Needed: the small gear that bends a robot's wrist, 3,000 a year. It drives a 37-tooth ring at about 12:1, both ways, at up to 925 rpm and with peaks of 7.1 N m. The ring's teeth will be generated to suit yours.

Let z run along the pinion's axis from the point nearest the ring's axis:
- The two axes cross at right angles, 20.5 apart. Seen from the pinion's side of the ring, with z pointing up, the pinion lies to the left of the ring's axis. The ring's teeth lie between radii 31 and 38, and its pitch plane is 7.5 from the pinion's axis.
- Two taper roller bearings, 15 × 35 × 11.75, with a 16 spacer between their cups, fill z = 47.5 to 87.
- A shaft nut, M15 × 1, 5 thick, follows.
- The motor has an 8 mm square socket from z = 100, 12 deep.
- Everything ahead of the bearings must pass a 22 bore.

It runs in grease.

A ratio of 12:1 against 37 teeth means three teeth: 37 / 3 = 12.3. So few teeth wrap round the shaft like a screw thread, with a 5 mm axial pitch. The thread is right-handed: on this side of the ring's axis, a left-hand one of the same lead would suit about 5:1, not 12:1. They slide as they mesh, so the pinion is 16MnCr5, turned, cut and case-hardened.

The ring meets it from z = √(31² - 20.5²) = 23 to √(38² - 20.5²) = 32. The full teeth run from 18 to 36 and cover that at both ends. They are 17.2 across the tips. A neck of 11.8 with 3 mm fillets follows, where the cutter runs out.

A collar 20 across, small enough for the 22 bore, gives the first bearing its shoulder at 47.5. The overhung teeth bend the shaft at the corner between collar and seat, and a sharp corner could start a crack there. So it has a 0.6 fillet, ground with the seat; it is the largest that the bearing clears. Both bearings sit on one 15 mm seat, and the thread behind them lets the nut set their preload.

The tail is a square, 7.9 across flats, from 96 to 111. Its 0.1 of play is filled with retaining compound. It is the weakest section in twist: 7,100 / (0.208 × 7.9³) = 69 MPa.

The model, in CadQuery:

```python
"""J5 pinion."""

import math
import cadquery as cq

# A hypoid pinion of few teeth, from z = start to end; its body is a cylinder
teeth, pitch, radius, tip, root, angle, start, end = 3, 5, 7.5, 8.6, 5.95, 50, 18, 39
lead = pitch * teeth

BEARING_BORE, BEARING_WIDTH, SPACER_WIDTH = 15, 11.75, 16
PINION_NECK, PINION_COLLAR = (11.8, 36, 3), (20, 43.5, 47.5)  # diameter, start, fillet; diameter, from, to
PINION_TAPERS_AT = (PINION_COLLAR[2] + BEARING_WIDTH, PINION_COLLAR[2] + BEARING_WIDTH + SPACER_WIDTH)  # back to back, preloaded by the nut
PINION_THREAD, PINION_SQUARE = (PINION_TAPERS_AT[1] + BEARING_WIDTH, 94), (8, 96, 111)  # M15 x 1; across flats, from, to
SQUARE_PLAY = 0.1  # off the square's flats; a retaining compound that lets go when warm fills it
CONE_SEAT = BEARING_BORE + 0.018
CONE_FILLET = 0.6  # ground with the cones' seat; the largest that the bearing clears

# The neck is a tool's run-out with rounded corners, which leave the shaft at its tip radius
neck, corner = PINION_NECK[0] / 2, PINION_NECK[2]
corner_r = neck + corner
low, high = PINION_NECK[1] + corner, PINION_COLLAR[1] - corner  # heights of the corners' centres
rise = math.sqrt(corner**2 - (corner_r - tip) ** 2)
reach = corner * math.sqrt(0.5)


def gap(r):
    return pitch / 2 + 2 * (r - radius) * math.tan(math.radians(angle / 2))


def pinion_teeth():
    """The toothed end of a hypoid pinion, with a tooth on +x at its start."""
    body = (
        cq.Workplane("YZ")
        .moveTo(0, start)
        .lineTo(tip, start)
        .lineTo(tip, low - rise)
        .threePointArc((corner_r - reach, low - reach), (neck, low))
        .lineTo(0, low)
        .close()
        .revolve(360, (0, 0), (0, 1))
    )
    over = tip + 0.1
    section = [(r, (pitch + side * gap(r)) / 2) for r, side in ((root, -1), (over, -1), (over, 1), (root, 1))]
    helix = cq.Wire.makeHelix(lead, lead, radius)
    groove = cq.Workplane("XZ").polyline(section).close().sweep(helix, isFrenet=True)
    # Two turns of each groove, from below the teeth to the neck
    for z in (start - 2 * pitch, start - 2 * pitch + lead):
        for k in range(teeth):
            body = body.cut(groove.translate((0, 0, z)).rotate((0, 0, 0), (0, 0, 1), 360 * k / teeth))
    return body


WRIST_PINION_SHANK = [
    (tip, PINION_COLLAR[1]),
    (PINION_COLLAR[0] / 2, PINION_COLLAR[1]),
    (PINION_COLLAR[0] / 2, PINION_COLLAR[2]),
    (CONE_SEAT / 2, PINION_COLLAR[2]),
    (CONE_SEAT / 2, PINION_THREAD[0] - 2.7),
    (7.5, PINION_THREAD[0] - 2.5),
    (7.5, PINION_THREAD[1] - 0.7),
    (7.5 - 0.7, PINION_THREAD[1]),
    (5.3, PINION_THREAD[1]),
    (5.3, PINION_SQUARE[2] - 1.5),
    (5.3 - 1.5, PINION_SQUARE[2]),
    (0, PINION_SQUARE[2]),
]

# The shank from the neck up, with the fillet where the cones' seat meets the collar
shank = (
    cq.Workplane("YZ")
    .moveTo(0, end)
    .lineTo(neck, end)
    .lineTo(neck, high)
    .threePointArc((corner_r - reach, high + reach), (tip, high + rise))
    .polyline(WRIST_PINION_SHANK, includeCurrent=True)
    .close()
    .revolve(360, (0, 0), (0, 1))
    .edges(cq.selectors.BoxSelector((-8, -8, PINION_COLLAR[2] - 0.5), (8, 8, PINION_COLLAR[2] + 0.5), boundingbox=True))
    .fillet(CONE_FILLET)
)

# What the square's flats take off the shank's end
across = PINION_SQUARE[0] - SQUARE_PLAY
flats = (
    cq.Workplane("XY", origin=(0, 0, PINION_SQUARE[1]))
    .rect(16, 16)
    .rect(across, across)
    .extrude(PINION_SQUARE[2] - PINION_SQUARE[1])
)

result = shank.cut(flats).union(pinion_teeth())
```
